Last-resort end stop for the base joint of a large robot arm. It hangs from the turning turret and pushes the tooth of a loose steel ring.

- Datum: the seat on top of the turret's boss; depths count down.
- The turret has a 40 H7 bore from 0 to 54.
- The ring's tooth lies from 84 to 104, at 260 mm from the joint's axis. The heads of fixed screws begin at 104, and the part passes over them.
- Sideways load, either way: the drive's peak of 10,000 N m, which is 38.5 kN at that radius.
- It must go in from above, with the turret in place.
- Dusty, some water.
- 200 a year.

The load meets the pin well below its support, so bending decides the material. The pin reaches down to 101 mm, 3 mm above the screw heads, and overlaps the tooth by 17 mm. The middle of that contact lies 38.5 mm under the turret: 38,500 × 38.5 = 1.48 million N mm. On the 39.8 mm shank that gives 1,480,000 / 6,190 = 240 MPa. Quenched and tempered 42CrMo4 carries it with room to spare; mild steel would be at its yield.

It is turned from both ends and ground on its seat. The seat is 40.04 mm, a press fit in the bore. Below it the shank is 0.2 mm under 40, so the pin drops through freely and is pressed only over its grip.

A 50 mm head, 6 thick, stops it at the right depth and keeps it from falling onto the screws. The whole is blackened against rust.

CAD program (build123d, mm):

```python
"""Stop pin, head up. Z = 0 is the robot's floor; the brief's datum, the seat under the head, is at Z = 380."""

import math
from typing import NamedTuple
from build123d import *

J1_TRAVEL = 180
HERE = Location()
LEAD = 1  # lead-in of seats and spigots
PRESS = 0.04  # on a ground pin that is pressed into its hole
PLUG_PITCH = 1
PITCH = {3: 0.5, 4: 0.7, 5: 0.8, 6: 1, 8: 1.25, 10: 1.5, 12: 1.75, 16: 2, 20: 2.5}
TAP_DRILL = {3: 2.5, 4: 3.3, 5: 4.2, 6: 5, 8: 6.8, 10: 8.5, 12: 10.2, 16: 14, 20: 17.5}


class Holes(NamedTuple):
    """Like holes; each enters at its place, against that place's Z."""
    places: list
    d: float
    depth: float
    kind: str = "drill"  # or "tap", "ream", "plug"
    through: bool = True
    sink: tuple = (0, 0)  # counterbore: diameter, depth
    wall: float = 0  # a plug's hole is drilled on this far

    @property
    def pilot(self):
        """Diameter and depth of the drilled hole."""
        if self.kind == "plug":
            return self.d - PLUG_PITCH, self.wall
        d = {"tap": TAP_DRILL.get(self.d), "ream": round(self.d - (0.2 if self.d <= 13 else 0.5), 1), "drill": self.d}[self.kind]
        extra = {"tap": 3 * PITCH.get(self.d, 0), "ream": 2, "drill": 0}[self.kind]
        return d, self.depth + (0 if self.through else extra)

    @property
    def seats(self):
        """Where the screws' heads bear."""
        return [place * Pos(0, 0, -self.sink[1]) for place in self.places]


def polar(radius, angle):
    return radius * math.cos(math.radians(angle)), radius * math.sin(math.radians(angle))


def circle_of(count, d, start=None):
    return [polar(d / 2, (180 / count if start is None else start) + k * 360 / count) for k in range(count)]


def on(frame, z, spots, side=HERE):
    return [frame * Pos(x, y, z) * side for x, y in spots]


def tapped(places, m, depth, through=False):
    return Holes(places, m, depth, "tap", through)


class Reducer(NamedTuple):
    """A two-stage cycloidal unit with its own main bearings; z = 0 is the face on which its case seats."""
    name: str
    ratio: int
    kg: float
    flange: float  # diameters
    body: float
    output: float
    bore: float
    tail: float  # lengths: the pilot behind the seat, then the heights of flange, case and output face
    flange_top: float
    nose: float
    face: float
    case_bolts: tuple  # thread, count, circle
    output_bolts: tuple  # thread, count in each of three clusters, circle, step, angle of the first cluster
    dowel: int
    seal: float  # the O-ring in the output face: its middle diameter
    hold: float = 0  # how far the carrier stands out behind the case
    skirt: float = 0  # how far the case goes on, relieved, behind its pilot

    @property
    def back(self):
        """The carrier's rear end: its diameter and its height."""
        return round(self.output - 0.12 * self.body), -self.tail - self.skirt - self.hold

    @property
    def case_spots(self):
        return circle_of(*self.case_bolts[1:])

    @property
    def output_spots(self):
        _, count, d, step, first = self.output_bolts
        return [polar(d / 2, first + 120 * c + step * (k - (count - 1) / 2)) for c in range(3) for k in range(count)]

    @property
    def dowel_spot(self):
        return [polar(self.output_bolts[2] / 2, self.output_bolts[4] + 60)]

    @property
    def output_holes(self):
        return tapped(on(HERE, self.face, self.output_spots), self.output_bolts[0], 2 * self.output_bolts[0])


R1 = Reducer("hollow cycloidal reducer 4900 N m, tilting moment 34300 N m, 39:1", 39, 150, 520, 450, 420, 120, 28, 45, 95, 115, (16, 20, 486), (16, 4, 370, 9, 131), 12, 410)
J1_SEAT = 215
STOP_PIN = 40
STOP_PIN_ANGLE = 45
STOP_RING_SEAT = Rot(0, 0, STOP_PIN_ANGLE + J1_TRAVEL) * Pos(0, 0, J1_SEAT + R1.flange_top + R1.case_bolts[0])  # it lies on the heads of the reducer's screws
TABLE_UNDER = 326
STOP_PIN_SEAT = 380


def turn(corners, frame=HERE, mode=Mode.ADD):
    """Revolves (diameter, height) corners about the frame's Z. A third number chamfers its corner; a negative one rounds it."""
    plane = Plane(frame)
    with BuildSketch(Plane(plane.origin, plane.x_dir, -plane.y_dir)) as half:
        Polygon(*[(c[0] / 2, c[1]) for c in corners], align=None)
        for d, z, edge in (c for c in corners if len(c) > 2):
            corner = half.vertices().sort_by_distance((d / 2, z, 0))[0]
            chamfer(corner, edge) if edge > 0 else fillet(corner, -edge)
    revolve(half.sketch, Axis(plane.origin, plane.z_dir), mode=mode)


STOP_PIN_HEAD, STOP_PIN_TIP = (50, 6), STOP_RING_SEAT.position.Z + 3

foot, top = STOP_PIN + PRESS, STOP_PIN_SEAT + STOP_PIN_HEAD[1]
with BuildPart() as pin:
    turn([(0, STOP_PIN_TIP), (STOP_PIN - 0.2, STOP_PIN_TIP, LEAD), (STOP_PIN - 0.2, TABLE_UNDER - 4), (foot, TABLE_UNDER - 2), (foot, STOP_PIN_SEAT), (STOP_PIN_HEAD[0], STOP_PIN_SEAT), (STOP_PIN_HEAD[0], top, LEAD), (0, top)])

result = pin.part
```
